A robot's head needs an inner floor that ties both of its shells to the bracket that nods it. Origin: the turn axis, x to the rear; the deck's underside lies 45 mm above the nod axis.

- Bracket below: bent sheet, 40 mm wide over its bends; top face flat from x = -25 to 25 and y = -14 to 14, M4 threads at x = ±18, y = ±8.
- Lower shell: hangs on four ABS tubes, 20 mm across, at x = ±58, y = ±62, bonded to the deck's underside.
- Upper shell: stands on four 20 mm posts at the same places, with M4 threads, screwed from below.
- Two 3.5 mm leads rise at x = 42, y = ±6.

The head weighs 1.6 kg. The worst case is a visitor who leans on its side with 50 N, at y = 113. Indoors, 100 a year.

Both shells meet at four points, and the bracket holds the middle. An H does that with little material: a bar 54 mm wide across the head, and a rail 24 mm wide along each side. The gaps in front of and behind the bar leave the leads a free way up at x = 42.

The material is ABS, so the tubes can be bonded with solvent cement. It is routed from 5 mm sheet and needs no tool of its own. A laser would melt the edges and give off toxic fumes, hydrogen cyanide among them.

The lean decides the thickness. At the edge of the bracket's flat the bar sees 50 x (113 - 14) = 4,950 N mm on 54 x 5²/6 = 225 mm³, so 22 MPa, about half of what ABS bears. At 3 mm it would be 61 MPa and would break.

All eight holes are 4.5 mm. The rails' ends are rounded about the outer holes and reach 2 mm past the 20 mm posts.

The part in FreeCAD (millimetres):

```python
"""Head deck. Stands on the head bracket; the chin hangs under it and the crown stands on it."""

import FreeCAD as App
import Part
from FreeCAD import Vector

POST_D = 20
BRACKET_HOLES = (18, 8)
HEAD_DECK_T = 5
HEAD_POSTS = (58, 62)
CLEAR = {2.2: 2.5, 2.9: 3.2, 3: 3.4, 4: 4.5, 5: 5.5, 6: 6.6}  # holes for screws
SIDES = (-1, 1)


def both(x, y):
    return [(i * x, j * y) for i in SIDES for j in SIDES]


def upright(shape, x):
    """The edges along z at x and -x."""
    return [e for e in shape.Edges
            if abs(e.CenterOfMass.z - HEAD_DECK_T / 2) < 1e-3 and abs(abs(e.CenterOfMass.x) - x) < 1e-3]


def sym(*corners):
    """A whole outline from its half at y > 0."""
    return [*corners, *((c[0], -c[1]) for c in reversed(corners))]


HEAD_SPOTS = both(*HEAD_POSTS)

(x, y), rail = HEAD_POSTS, POST_D / 2 + 2
end, r = x + rail, rail - 0.5
half = [(-27, y - rail), (-end, y - rail), (-end, y + rail), (end, y + rail), (end, y - rail), (27, y - rail)]
points = [Vector(px, py, 0) for px, py in sym(*half)]
part = Part.Face(Part.makePolygon(points + points[:1])).extrude(Vector(0, 0, HEAD_DECK_T))
part = part.makeFillet(r, upright(part, end))
part = part.makeFillet(10, upright(part, 27))
part = part.cut([Part.makeCylinder(CLEAR[4] / 2, HEAD_DECK_T, Vector(px, py, 0))
                 for px, py in both(*BRACKET_HOLES) + HEAD_SPOTS])

result = part
Part.show(result)
```
